Between a robot's forearm gear unit and its wrist fork, one part must pass on 2.5 kN m of peak twist and about 1.3 kN m of bending. The gear unit offers a 132 mm carrier and six M12 threads on a 104 mm circle. The fork seats 22 mm forward of the unit's output face with a 140 mm bore, 6 mm deep, an 80 mm opening behind it, and eight M10 screws at 40 kN on a 168 mm circle, 8° and 24° either side of top and bottom; a 12 mm dowel on it, 90° from top, on the left seen from the fork, sets its angle. The fork has an 8 mm key hole at the bottom, at 92 mm radius. A 47 × 12 mm bearing sits 28 to 40 mm from that face, round a 25 mm shaft. When the axis stands at zero, the pin of a gauge on the gear unit drops into a 3 mm notch in the part's rim, at top, 98 mm from the axis and 11 mm forward of the output face. The gear unit's M8 case screws, on a 184 mm circle behind, must stay reachable, and its grease, from carrier holes at 52 mm radius, 38° and 202° round from an M12 thread, must be filled and drained from outside. 400 a year.

Nearly every surface is round about one axis, so the flange is turned in one piece, and bearing seat, carrier recess and fork spigot share a centre.

Twist passes by friction. Eight screws at 40 kN, with a coefficient of 0.12, hold 8×40×0.12×0.084 = 3.2 kN m against 2.5, and the dowel only fixes the angle. At about 60 kN each, the six M12 need degreased faces, with 0.14, to hold the same twist. The M10 threads run through 16 mm of 42CrMo4, which carries their preload.

The M12 heads sink into 20 mm counterbores, level with the spigot's end, so that the fork closes over them. The spigot is 5 mm high and held to h7.

One 8 mm hole at 92 mm radius is enough for the case screws: the flange is turned until it stands over each in turn. Two radial M8×1 ports in the rim meet short holes to the carrier, one to fill and one to drain.

The part in build123d (millimetres):

```python
"""A4 flange. z runs forward from 3 mm behind the gear unit's output face, and y points to the top."""

import math
from collections import namedtuple
from functools import cache
from build123d import *

FORK_ROOT = -288
FORK_PILOT = 140
SHIM = 1  # nominal room for shims between the bearing and the gear in front of it
DRAFT = math.tan(math.radians(2))
LEAD_IN = 0.5
CAST_EDGE = 1
TIGHT = 0.011  # seats of bearings and keyed hubs: m5 on shafts, N7 in housings
PILOT_PLAY = 0.03  # taken off the fork's spigot: within h7
PITCH = {3: 0.5, 4: 0.7, 5: 0.8, 6: 1, 8: 1.25, 10: 1.5, 12: 1.75, 16: 2, 20: 2.5, 24: 3}
TAP_DRILL = {3: 2.5, 4: 3.3, 5: 4.2, 6: 5, 8: 6.8, 10: 8.5, 12: 10.2, 16: 14, 20: 17.5, 24: 21}
CLEAR = {3: 3.4, 4: 4.5, 5: 5.5, 6: 6.6, 8: 9, 10: 11, 12: 13.5, 16: 17.5, 20: 22, 24: 25}
X, Y, Z, O = Vector(1, 0, 0), Vector(0, 1, 0), Vector(0, 0, 1), Vector(0, 0, 0)
Reducer = namedtuple("Reducer", "outside body carrier length flange case_ring output_ring pinion")
WRIST = Reducer(200, 168, 132, 70, (33, 55), (184, 12, 8), (104, 6, 12), 37)


def across(axis, at=0):
    """The plane square to an axis. Its sketch coordinates are (y, z), (x, z) or (x, y)."""
    return {"x": Plane.YZ.offset(at), "y": Plane.XZ.offset(-at), "z": Plane.XY.offset(at)}[axis]


def facing(at, out, x=None):
    """A place whose z points along out."""
    return Plane(origin=Vector(at), z_dir=out, x_dir=x or (Y if abs(out.X) > 0.9 else X - out * out.X)).location


def polar(r, angle):
    return r * math.cos(math.radians(angle)), r * math.sin(math.radians(angle))


def round_about(at, out, circle, count, first=0):
    """Points on a bolt circle; count may be a list of angles."""
    angles = count if isinstance(count, (list, tuple)) else [first + 360 * k / count for k in range(count)]
    return [(facing(at, out) * Pos(*polar(circle / 2, a))).position for a in angles]


def outline(points, plane=Plane.XZ):
    """A polygon; a third number rounds that corner."""
    with BuildSketch(plane) as sketch:
        Polygon(*[p[:2] for p in points], align=None)
        for u, v, r in (p for p in points if len(p) == 3):
            fillet(sketch.vertices().sort_by_distance((u, v, 0))[0], r)
    return sketch.sketch


def band(circles, plane=Plane.XY, grow=0):
    """The outline of a band laid anticlockwise round circles (u, v, radius); a negative radius presses it in."""
    circles = [(Vector(u, v), r + grow) for u, v, r in circles]
    leaves = [math.atan2((b - a).Y, (b - a).X) - math.acos((r - s) / (b - a).length) for (a, r), (b, s) in zip(circles, circles[1:] + circles[:1])]
    arcs = []
    for (centre, r), come, go in zip(circles, leaves[-1:] + leaves, leaves):
        sweep = (go - come) % math.tau - (math.tau if r < 0 else 0)
        arcs.append([centre + Vector(math.cos(come + sweep * f), math.sin(come + sweep * f)) * r for f in (0, 0.5, 1)])
    edges = [e for arc, after in zip(arcs, arcs[1:] + arcs[:1]) for e in (Edge.make_three_point_arc(*arc), Edge.make_line(arc[2], after[0]))]
    return plane * Face(Wire(edges))


def arc_slot(r, start, end, width):
    with BuildSketch() as sketch:
        SlotArc(Edge.make_circle(r, start_angle=start, end_angle=end), width)
    return sketch.sketch


def boss(circles, axis, root, tip, draft=DRAFT):
    """A drafted boss or pocket, largest at its root."""
    shrink = abs(tip - root) * draft
    if len(circles) == 1:
        (u, v, r), = circles
        a, b = (across(axis, at).from_local_coords((u, v)) for at in (root, tip))
        return Solid.make_cone(r, r - shrink, abs(tip - root), Plane(a, z_dir=b - a)) if draft else rod(a, (b - a).normalized(), 2 * r, abs(tip - root))
    face = band(circles, across(axis, root))
    if not draft:
        return Solid.extrude(face, across(axis, tip).origin - across(axis, root).origin)
    return Solid.make_loft([face.outer_wire(), band(circles, across(axis, tip), -shrink).outer_wire()], True)


def rod(at, way, d, length):
    return Solid.make_cylinder(d / 2, length, Plane(Vector(at), z_dir=way))


def spun(points, at=O, out=Z):
    """A solid of revolution from (radius, height) points."""
    return facing(at, out) * Solid.revolve(outline(points).face(), 360, Axis.Z)


Seat = namedtuple("Seat", "at out d high inner fit", defaults=(0, False))  # round face or bore, from its floor outward; inner: what is open before
Slot = namedtuple("Slot", "at to out d high")  # round-ended, from its floor outward
Track = namedtuple("Track", "at out d high r start end")  # a slot along an arc about at
Rim = namedtuple("Rim", "at out d high", defaults=(CAST_EDGE,))  # a chamfer round a face
Hole = namedtuple("Hole", "at out d deep tap thread fit point pitch sink", defaults=(0, 0, False, 140, 0, 0))  # from its mouth inward; pitch: if not coarse; sink: the break of its mouth


def tapped(points, out, size, thread):
    return [Hole(Vector(p), out, TAP_DRILL[size], thread + 3 * PITCH[size], size, thread) for p in points]


def drilled(points, out, size, deep):
    return [Hole(Vector(p), out, CLEAR[size], deep) for p in points]


def spot_faces(holes, d, high):
    return [Seat(h.at, h.out, d, high) for h in holes]


def cutters(cuts):
    """What a list of machined features takes away."""
    solids = []
    for c in cuts:
        r = c.d / 2
        if isinstance(c, Hole):
            wall = [(c.tap / 2, 0), (c.tap / 2, -c.thread), (r, -c.thread)] if c.tap else [(r + c.sink, 0), (r, -c.sink)] if c.sink else [(r, 0)]
            solids.append(spun([(0, 0), *wall, (r, -c.deep), (0, -c.deep - r / math.tan(math.radians(c.point / 2)))], c.at, c.out))
        elif isinstance(c, Slot):
            run = Vector(c.to) - Vector(c.at)
            solids.append(facing(c.at, c.out, run.normalized()) * boss([(0, 0, r), (run.length, 0, r)], "z", 0, c.high, 0))
        elif isinstance(c, Track):
            solids.append(facing(c.at, c.out) * Solid.extrude(arc_slot(c.r, c.start, c.end, c.d).face(), Z * c.high))
        elif isinstance(c, Rim):
            solids.append(spun([(r - c.high - 1, 1), (r + 1, 1), (r + 1, -c.high - 1)], c.at, c.out))
        elif isinstance(c, Seat) and c.fit:
            solids.append(spun([(0, 0), (r, 0), (r, c.high - LEAD_IN), (r + LEAD_IN, c.high), (0, c.high)], c.at, c.out))
        else:
            solids.append(rod(c.at, c.out, c.d, c.high))
    return solids


def notch(at, out):
    return Hole(Vector(at), out, 3, 3)


Turned = namedtuple("Turned", "outside inside", defaults=((),))


def contour(steps, side):
    """The (radius, z) line of the outside (side 1) or the bore (side -1), with a lead-in on each edge."""
    line, start = [], 0
    for k, (d, end, *nose) in enumerate(steps):
        for z, way, near in ((start, 1, k - 1), (end, -1, k + 1)):
            proud, lead = ((d - steps[near][0]) * side, LEAD_IN) if 0 <= near < len(steps) else (d, max([LEAD_IN, *nose]))
            line += [(d / 2 - side * lead, z), (d / 2, z + way * lead)][::way] if d and proud > 2.5 else [(d / 2, z + way * (0 < proud < 1))]
        start = end
    return line


def half_section(shape):
    inside = contour(shape.inside or [(0, shape.outside[-1][1])], -1)
    if len(inside) > 2:
        inside = [p for k, p in enumerate(inside) if p[0] or k in (0, len(inside) - 1) or inside[k - 1][0] or inside[k + 1][0]]
    return outline(contour(shape.outside, 1) + inside[::-1])


FORK_RING = (168, [a + b for a in (90, 270) for b in (-24, -8, 8, 24)])
FORK_DOWEL = Hole(Vector(FORK_ROOT, -FORK_RING[0] / 2), -X, 12, 18, fit=True)
KEY_HOLE = Hole(Vector(FORK_ROOT, 0, -WRIST.case_ring[0] / 2), -X, 8, 46)  # turned over each screw of the A4 reducer, it lets the wrist come off whole
SWIVEL_RING = (WRIST.output_ring[0], [a + b for a in (60, 180, 300) for b in (-22, 22)])


def turned(shape, cuts=(), more=()):
    with BuildPart() as piece:
        revolve(half_section(shape), Axis.Z)
        if cuts or more:
            add([*cutters(cuts), *more], mode=Mode.SUBTRACT)
    return piece.part


def grease_port(at, out, deep):
    return Hole(Vector(at), out, 7, deep, 8, min(deep - 0.5, 10), point=118, pitch=1)


A4_FLANGE = Turned([(150, 9), (196, 25), (FORK_PILOT - PILOT_PLAY, 30), (60, 44 - SHIM)], [(WRIST.carrier, 3), (41, 32 - SHIM), (47 - TIGHT, 44 - SHIM)])
A4_FLANGE_HOLES = drilled(round_about(Z * 18, Z, *WRIST.output_ring[:2]), Z, 12, 20)
A4_FLANGE_CUTS = [*spot_faces(A4_FLANGE_HOLES, 20, 13), *A4_FLANGE_HOLES, *tapped(round_about(Z * 25, Z, *FORK_RING), Z, 10, 20), Hole(Vector(0, KEY_HOLE.at.Z, 25), Z, KEY_HOLE.d, 18)]
A4_DOWEL = FORK_DOWEL._replace(at=Vector(FORK_DOWEL.at.Y, 0, 25), out=Z)
A4_PORT_ANGLES = SWIVEL_RING[1][::3]
A4_PORTS = [grease_port((*polar(A4_FLANGE.outside[1][0] / 2, a), 17), Vector(*polar(1, a)), 48) for a in A4_PORT_ANGLES]
A4_GREASE_WAYS = [Hole(Vector(*polar(SWIVEL_RING[0] / 2, a), 3), -Z, 6, 15, point=118) for a in A4_PORT_ANGLES]
BRACKET_REACH = 44  # from the flange of the A4 or A6 reducer to its gauge
A4_NOTCH = notch((0, A4_FLANGE.outside[1][0] / 2, BRACKET_REACH - WRIST.flange[0] + 3), Y)


@cache
def make_a4_flange():
    return turned(A4_FLANGE, [*A4_FLANGE_CUTS, A4_DOWEL, A4_NOTCH, *A4_PORTS, *A4_GREASE_WAYS])


result = make_a4_flange()
```
